Four sockets stand out from a glass lifter's frame; each carries one suction cup and receives a removable arm with another, and 1,200 are needed a year. Take the inner cup's 12 mm pin as datum: the frame's flat side, to which the socket is welded, lies 80 mm behind it, and the socket leaves that side at 36 degrees from square; the arm's 40 mm square spigot enters to 12 mm from the datum, is held by a 12 mm pin at 120 mm, and its tube begins at 160.5 mm. The cup's fork is 56 mm clear with a 4 mm rubber washer, squeezed to 3 mm, on each side, and each cup loads its pin with 1 kN, the outer one 560 mm from the datum.

The fork and its washers leave 50 mm, so the socket is 50 mm square tube, S355, with a 4.5 mm wall. It is sawn at 36 degrees to meet the frame and square at 160 mm, just short of the arm.

Welded tube has a seam inside that would catch the spigot. The bore is therefore broached to 41.5 mm square, which leaves 1.5 mm for coating and for arms swapped between sockets. The cost is some droop at the outer cup.

Two 12.3 mm cross holes take the pins, at the datum and at 120 mm.

The frame joint is the worst section. The two cups give 1 kN × 659 mm and 1 kN × 99 mm, about 760 N m, and the broached tube's 10.3 cm³ sees some 74 MPa.

The model, in CadQuery:

```python
"""Socket."""

import math
import cadquery as cq

FRAME, TUBE = 410, 50
TUBE_WALL, TUBE_R = 4.5, 6
CUP_U = 285
ARM_ANGLE = 36
SOCKET_ROOT = -(CUP_U - FRAME / 2) / math.cos(math.radians(ARM_ANGLE))
SOCKET_END = 160
PIN_HOLE = 12.3
ARM_PIN_AT = 120
SOCKET_BORE = 41.5


def tan(degrees):
    return math.tan(math.radians(degrees))


def square_bar(size, radius, start, end):
    return (
        cq.Workplane("XY", origin=(start, 0, 0))
        .box(end - start, size, size, centered=(False, True, True))
        .edges("|X")
        .fillet(radius)
    )


def sawn_tube(size, wall, radius, start, end, mitres=(0, 0)):
    """Square tube along x; a mitre moves its cut along x by tan(mitre) y."""
    half = size / 2
    a, b = half * tan(mitres[0]), half * tan(mitres[1])
    return (
        cq.Workplane("XY")
        .polyline([(start - a, -half), (end - b, -half), (end + b, half), (start + a, half)])
        .close()
        .extrude(half, both=True)
        .edges("|X")
        .fillet(radius)
        .cut(square_bar(size - 2 * wall, radius - wall, start - size, end + size))
    )


def cross_holes(d, places):
    return (
        cq.Workplane("XZ")
        .pushPoints([(x, 0) for x in places])
        .circle(d / 2)
        .extrude(TUBE, both=True)
    )


SOCKET_CUT = (TUBE, TUBE_WALL, TUBE_R, SOCKET_ROOT, SOCKET_END, (ARM_ANGLE, 0))

result = (
    sawn_tube(*SOCKET_CUT)
    .cut(square_bar(SOCKET_BORE, TUBE_R - TUBE_WALL, SOCKET_ROOT - TUBE, SOCKET_END))
    .cut(cross_holes(PIN_HOLE, (0, ARM_PIN_AT)))
)
```
